Two 698 ball bearings (8 × 19 × 6 mm) carry a small shaft in a robot's wrist. They sit in one 19 mm bore, between a shoulder and a circlip 16 mm apart, and this part keeps their outer rings at their distance. The shaft and the inner rings, up to 11.5 mm across, turn inside it at up to 5,000 rpm. A bevel gear on the shaft pushes along it with some 20 N. The space is greased and closed. One goes into each robot, so 300 are made a year.

Two bearings take 12 of the 16 mm, so the ring is 4 mm long. That length places the bearings, and both ends are faced so that the outer rings sit square.

I turn it from C45 tube. The outside is 18.9 mm, 0.1 mm under the bore, so it slides in freely between the bearings. The inside is 16 mm: the ring then bears only on the outer rings and stays more than 2 mm clear of the turning inner ones. That leaves a wall of 1.45 mm and an end face of about 80 mm², on which 20 N is a quarter of a megapascal. Strength plays no part, and the steel needs no hardening. Tumbling takes off the burrs, which could otherwise get into the bearings.

CAD program (CadQuery, mm):

```python
"""Bearing spacer."""

import cadquery as cq

CROSS_BEARING, CROSS_BEARING_AT = dict(outer=19, wide=6), (26.5, 36.5)  # 698, from the wrist centre
SPACER = dict(
    d=CROSS_BEARING["outer"] - 0.1,
    bore=16,
    length=CROSS_BEARING_AT[1] - CROSS_BEARING_AT[0] - CROSS_BEARING["wide"],
)

spacer = (
    cq.Workplane("XY")
    .circle(SPACER["d"] / 2)
    .circle(SPACER["bore"] / 2)
    .extrude(SPACER["length"])
)

result = spacer
```
